An M8 bolt holds each foot of a conveyor down to a steel cross tube. Between the foot and the tube lies a 12 mm plywood deck; the tube itself is 40 mm high with 4 mm walls. We want the bolt to clamp steel all the way, 8 kN, without crushing the wood or the tube.

Design what goes round the bolt. It has to stay in the tube when the deck comes off, and end flush underneath. Its upper end must finish level with the top of the deck, which has a 16 mm hole there and is lowered over it. Four per machine, 24 a year.

The clamp path runs from the deck's top to the tube's underside, so the length is 12 + 40 = 52 mm. The foot then lands on steel, and the plywood can shrink without the bolt going loose.

I turn it from S235 bar, which welds to the tube without trouble. The bore is 9 mm for the M8. An outside diameter of 14 mm leaves 1 mm all round in the deck's hole.

Both ends have a 1.2 mm chamfer. Below, it holds the weld, so that there is still some left after dressing flush. Above, it leads the deck on. It also makes the upper end the weakest place: an 11.6 mm ring round a 9 mm bore is 42 mm², and 8 kN on it gives 190 MPa. That is under the 235 MPa yield, but the bolt mustn't be tightened to its own full limit.

The part in build123d (millimetres):

```python
"""Deck sleeve."""

from build123d import *

Z = Vector(0, 0, 1)
ON = (Align.CENTER, Align.CENTER, Align.MIN)
CUT = Mode.SUBTRACT
CLEAR = {3: 3.4, 4: 4.5, 5: 5.5, 6: 6.6, 8: 9, 10: 11}
TUBE = 40
SLEEVE_D, WELD_CHAMFER = {8: 14, 10: 18}, 1.2  # sleeves, welded in and dressed flush, keep bolts from crushing the tubes
DECK_T = 12


def seats(points, way):
    """A place at each point, with its z along way."""
    return [Plane(origin=point, z_dir=way).location for point in points]


def pegs(d, points, way, length, mode=Mode.ADD):
    with Locations(*seats(points, way)):
        Cylinder(d / 2, length, align=ON, mode=mode)


def holes(d, points, way, depth):
    pegs(d, points, way, depth, CUT)


def sleeve(d, bore, length, edge=0.3):
    with BuildPart() as part:
        Cylinder(d / 2, length, align=ON)
        chamfer(part.edges().filter_by(GeomType.CIRCLE), edge)
        holes(bore, [(0, 0, 0)], Z, length)
    return part.part


m = 8
length = TUBE + DECK_T

result = sleeve(SLEEVE_D[m], CLEAR[m], length, WELD_CHAMFER)
```
